- Clamps a 5 mm plastic tube into a dispenser's outlet or inlet, and guides it. One part must serve both places.
- Datum: the inner face of the clamping nut's lip; x outwards on the tube's axis. The lip is 2.5 mm thick with a 15.2 mm hole; behind it the nut is 18 mm wide.
- A soft nose round the tube tapers from 9 mm at x = −2.5 to 7 mm at x = 0.5. It must be squeezed onto the tube.
- Outlet: the tube bends down with a 15 mm radius, its axes crossing at x = 46.5, and then leans 7° outwards.
- Inlet: the tube runs straight on, makes a loop, and comes back down through the same place, x = 49, 18 mm below the axis.
- With the nut eased it turns to any angle, and it stays in the nut.
- A 15 N downward pull on the outlet tube.
- Acid drips; steam at 121 °C. 10,000 a year.

One part can serve both places if the bend is open on its outer side. A tube either lies down round the bend or runs straight on over it.

The root snaps through the nut's lip. A barb 16.2 mm across sits behind the 15.2 mm hole and can turn there. Inside is a cone of the same slope as the nose, so tightening the nut squeezes the nose onto the tube.

The arm, 10 × 13.5 mm at its root, has rounded corners that pass the hole. From its end a rib 7.6 mm wide and 3.8 mm deep follows the inside of the bend and carries the guide. The rib is the weak section: 15 N × 17 mm over 18 mm³ is about 14 MPa, which polypropylene bears.

The guide is 13 mm outside with a 7 mm bore. The bore is upright, so that a plain side core can form it. A tube leaning 7° over 15 mm needs 6.9 mm. The cone and the tube's way along the arm take a second core, drawn out at the root; the way narrows from 6.6 to 5.6 mm to let it go. The rest is moulded in two halves parted along the middle.

The model, in build123d:

```python
"""Tube holder. x = 0 is the end of its root, 2 mm behind the inner face of the nut's lip, so each x here is 2 mm more than in the brief."""

from math import cos, radians, sin, tan
from build123d import *

DRAW = 0.5
NUT_L = 18.5
NUT_LIP = 2.5
NUT_HOLE = 15.2
CORE_END = 13.5
NOSE_D = 9
NOSE_TIP = 7
NOSE_L = 3
TUBE_D = 5
HOLDER_X, ARM_L, ARM_W, ARM_H = CORE_END + DRAW, 33.5, 10, 13.5
BEND_X = 48.5
BEND_R = 15
BEND_ANGLE = 83
GUIDE_AT = 18.5
GUIDE_L = 15
GUIDE_D = 13
GUIDE_BORE = 7
BEND_HOLES, BEND_HOLE_D = 5, 1.2  # in the rib under a holder's bend
UP = (Align.CENTER, Align.CENTER, Align.MIN)
CUT = Mode.SUBTRACT


def outline(*corners, plane=Plane.XZ):
    """A face through corners (u, v), or (u, v, radius) where one is rounded."""
    with BuildSketch(plane) as sketch:
        Polygon(*[c[:2] for c in corners], align=None)
        for u, v, radius in (c for c in corners if len(c) == 3):
            fillet(sketch.vertices().sort_by_distance((u, v, 0))[0], radius)
    return sketch.sketch


def down_guide(distance):
    """A point on the axis of a holder's guide, measured from where it crosses the arm's axis."""
    return Vector(BEND_X + distance * cos(radians(BEND_ANGLE)), 0, -distance * sin(radians(BEND_ANGLE)))


GUIDE_WAY = down_guide(1) - down_guide(0)
GUIDE_FOOT = Plane(down_guide(GUIDE_AT + GUIDE_L), z_dir=(0.35, 0, -1))


def holder_bore():
    """The cone that squeezes the soft nose onto the tube, and the tube's way along the arm."""
    return Solid.revolve(outline((0, 0), (NOSE_D / 2 - 0.2, 0), (NOSE_TIP / 2 - 0.2, NOSE_L), (TUBE_D / 2 + 0.3, ARM_L + 1), (0, ARM_L + 1), plane=Plane.YX).face(), 360, Axis.X)


def guide_bore():
    """Upright, so that a side core forms it; the tube lies slantwise in it."""
    return Solid.make_cone(GUIDE_BORE / 2, GUIDE_BORE / 2 + 0.2, GUIDE_L + 4, Plane(down_guide(GUIDE_AT + GUIDE_L / 2) + (0, 0, GUIDE_L / 2 + 1), z_dir=(0, 0, -1)))


r, barb, inside = NUT_HOLE / 2 - 0.1, NUT_L - NUT_LIP - HOLDER_X - 0.04, Vector(-sin(radians(BEND_ANGLE)), 0, -cos(radians(BEND_ANGLE)))
under = lambda offset, radius: [(BEND_X - offset * tan(radians(BEND_ANGLE / 2)), -offset, radius), tuple(down_guide(GUIDE_AT + GUIDE_L + 3.5) + inside * offset)[::2]]
with BuildPart() as part:
    for x, wide, low, high in ((barb, ARM_W, -ARM_H / 2, ARM_H / 2), (ARM_L + 1, ARM_W - 1.2, -GUIDE_D / 2, 4.4)):
        with BuildSketch(Plane.YZ.offset(x)):
            with Locations((0, (low + high) / 2)):
                RectangleRounded(wide, high - low, 2.6)
    loft()
    extrude(outline((0, -ARM_H), (ARM_L + 4, -ARM_H), (ARM_L - 3, 5.4, 7), (0, ARM_H / 2 + 1)), ARM_W / 2 + 1, both=True, taper=3, mode=Mode.INTERSECT)
    bed, back = TUBE_D / 2 + 0.3, GUIDE_D / 2 + 0.1
    extrude(outline((ARM_L - 5, -bed), *under(bed, BEND_R - bed), *under(back, BEND_R - back)[::-1], (ARM_L - 5, -back)), ARM_W / 2 - 1.2, both=True, taper=2)
    with BuildSketch(Plane.XZ):
        with Locations((BEND_X - BEND_R * tan(radians(BEND_ANGLE / 2)), -BEND_R)):
            with PolarLocations(BEND_R - (bed + back) / 2, BEND_HOLES, 90 - BEND_ANGLE, BEND_ANGLE, endpoint=True):
                Circle(BEND_HOLE_D / 2)
    extrude(amount=ARM_W / 2 - 1, both=True, taper=-1, mode=CUT)
    add(Plane(down_guide(GUIDE_AT), z_dir=GUIDE_WAY) * Solid.revolve(outline((0, -0.5), (GUIDE_D / 2, 0.3, 0.6), (GUIDE_D / 2, GUIDE_L + 3), (0, GUIDE_L + 3)).face(), 360, Axis.Z))
    add(GUIDE_FOOT * Box(2 * GUIDE_D, 2 * GUIDE_D, 8, align=UP, mode=Mode.PRIVATE), mode=CUT)
    add(guide_bore(), mode=CUT)
    revolve(outline((0, 0), (r, 0), (r + 0.6, barb - 0.6), (r + 0.6, barb), (r, barb), (r, barb + 1.3), (0, barb + 1.6), plane=Plane.YX), Axis.X)
    add(holder_bore(), mode=CUT)

result = part.part
```
